Design the sliding upright of an adjustable floor lamp. It carries the lamp's arm and leads a flat cord, 6.5 x 3.7, up inside.

It slides in two guides, bore 14.5 and 12 thick, with centres 345 apart. A stop collar at your lower end meets the lower guide from below, and a ring at your upper end meets the upper guide from above. Between these stops we want at least 260 of travel. The collar has an M12x1 spigot 13.5 long; the ring has a plain spigot, 10.75 across and 16 long, to be joined permanently.

A plastic ring in the upper guide limits the swing. Its key is 2.7 wide and 9.6 high, centred 1 below the guide's middle, and reaches in to 6.3 from your axis on the pole's side. It must engage at every height, with up to 3 N m. Bending reaches 9 N m. Dry rooms, painted; 20,000 a year.

Length first. Both guides together span 357. I add 292 of travel, which gives 649.

The cord and both spigots ask for a tube: S235, 14 x 1.5, with an 11 bore. The cuts decide the wall. M12x1 at the foot leaves 1.0 beside the thread; with a 1 mm wall the bore would be 12 and there would be nothing to tap. The thread is 15 deep for the 13.5 spigot.

The keyway is 3 wide and 0.8 deep, which gives the key 0.15 play a side and 0.1 under its tip, and leaves 0.7 of wall. With the rod raised, the key's lower end stands 345 above the foot, so the full depth starts at 338. From there the keyway runs to the top and out of the end, so the ring can stay engaged down to the lower stop. At the keyway, 9 N m gives about 61 MPa.

The tube is sawn, tapped and milled, and painted after the ring is joined. The 0.5 play in the guides has room for the paint.

The model, in CadQuery:

```python
"""Rod. The keyway is open at the top."""

import cadquery as cq

ROD_D = 14
ROD_WALL = 1.5
ROD_L = 649
ROD_THREAD, ROD_THREAD_L = 12, 15  # M12x1
KEYWAY_W, KEYWAY_DEPTH, KEYWAY_FROM, KEYWAY_RUN_OUT = 3, 0.8, 338, 10  # toward the pole

keyway = (
    cq.Workplane("YZ")
    .center(ROD_D / 2 - KEYWAY_DEPTH + KEYWAY_RUN_OUT, (KEYWAY_FROM + ROD_L) / 2)
    .slot2D(ROD_L - KEYWAY_FROM + 2 * KEYWAY_RUN_OUT, 2 * KEYWAY_RUN_OUT, 90)
    .extrude(KEYWAY_W / 2, both=True)
)

rod = (
    cq.Workplane("XY")
    .circle(ROD_D / 2)
    .circle(ROD_D / 2 - ROD_WALL)
    .extrude(ROD_L)
    .faces("<Z")
    .workplane(origin=(0, 0, 0))
    .hole(ROD_THREAD, ROD_THREAD_L)
    .cut(keyway)
)

result = rod
```
